Between the two rear legs of a roller table, a cross member has to stop the frame from swaying and carry small air and sensing units. From the table's middle, the legs' inner faces are at y = ±630 mm, and the legs are 80 mm deep along the table. Three air units are screwed to the rear face with M4 screws 80 mm apart, centred at y = -300, -410 and -520. A photocell that looks up between two rollers stands on top, with M4 screws at y = -359 and -391, 6 mm ahead of the legs' centre line. A box pusher shoves the table sideways with up to 940 N, shared by two such leg frames, and the joint is about 0.6 m above the floor. Twenty are made a year.

Sway bends this member in the vertical plane. Each leg takes 940 / 4 = 235 N, which at 0.6 m gives about 140 N m at the joint. An 80 x 40 x 4 tube standing on edge has a modulus of 16.2 cm³, so the stress is only 9 MPa and the frame stays stiff.

Standing it upright has a second use: the 80 mm rear face is a flat wall for the air units. The 4 mm wall gives M4 one diameter of thread, so all eight holes are tapped directly and nothing needs a nut inside the tube.

It is S235 hollow section sawn square to 1260 mm, which fits between the legs and is welded to them. The 40 mm width sits well within the legs' 80 mm depth and leaves room for the weld all round. Paint goes on with the whole leg frame.

CAD program (build123d, mm):

```python
"""Leg brace."""

from collections import namedtuple
from build123d import *

FRONT, REAR, FAR, NEAR, UP, DOWN = (Vector(v) for v in ((1, 0, 0), (-1, 0, 0), (0, 1, 0), (0, -1, 0), (0, 0, 1), (0, 0, -1)))
SIDES = (-1, 1)
Tube = namedtuple("Tube", "w h wall")
LEG = Tube(80, 40, 4)
LEG_X = {"front": -100, "rear": -1370}
LEG_Y = 650
AIR_Y, AIR_SCREWS = {"Air set": -300, "Dump valve": -410, "Gate valve": -520}, 40
COUNTER_X = -1364
COUNTER_SCREWS = 16
GATE_Y = -375


def facing(point, way=UP, x=None):
    """A place whose z axis points along way."""
    return Plane(origin=point, x_dir=x, z_dir=way).location


def boss(d, way, length, *points, mode=Mode.ADD):
    with Locations(*[facing(p, way) for p in points]):
        Cylinder(d / 2, length, align=(Align.CENTER, Align.CENTER, Align.MIN), mode=mode)


def drill(d, way, depth, *points):
    boss(d, way, depth, *points, mode=Mode.SUBTRACT)


def across(way, start=0):
    """The sketch plane square to an axis, with z upward in it where it can be."""
    return Plane(origin=way * start, x_dir=FAR if way.X else FRONT, z_dir=NEAR if way.Y else way)


def tube(section, way, start, end):
    """A cold-formed hollow section along an axis."""
    with BuildSketch(across(way, start)) as profile:
        RectangleRounded(section.w, section.h, 2 * section.wall)
        RectangleRounded(section.w - 2 * section.wall, section.h - 2 * section.wall, section.wall, mode=Mode.SUBTRACT)
    extrude(profile.sketch, end - start, dir=way)


UPRIGHT = Tube(LEG.h, LEG.w, LEG.wall)

with BuildPart() as part:
    tube(UPRIGHT, FAR, LEG.h / 2 - LEG_Y, LEG_Y - LEG.h / 2)
    drill(4, FRONT, LEG.wall, *[(-UPRIGHT.w / 2, y + s * AIR_SCREWS, 0) for y in AIR_Y.values() for s in SIDES])
    drill(4, DOWN, LEG.wall, *[(COUNTER_X - LEG_X["rear"], GATE_Y + s * COUNTER_SCREWS, UPRIGHT.h / 2) for s in SIDES])

result = part.part
```
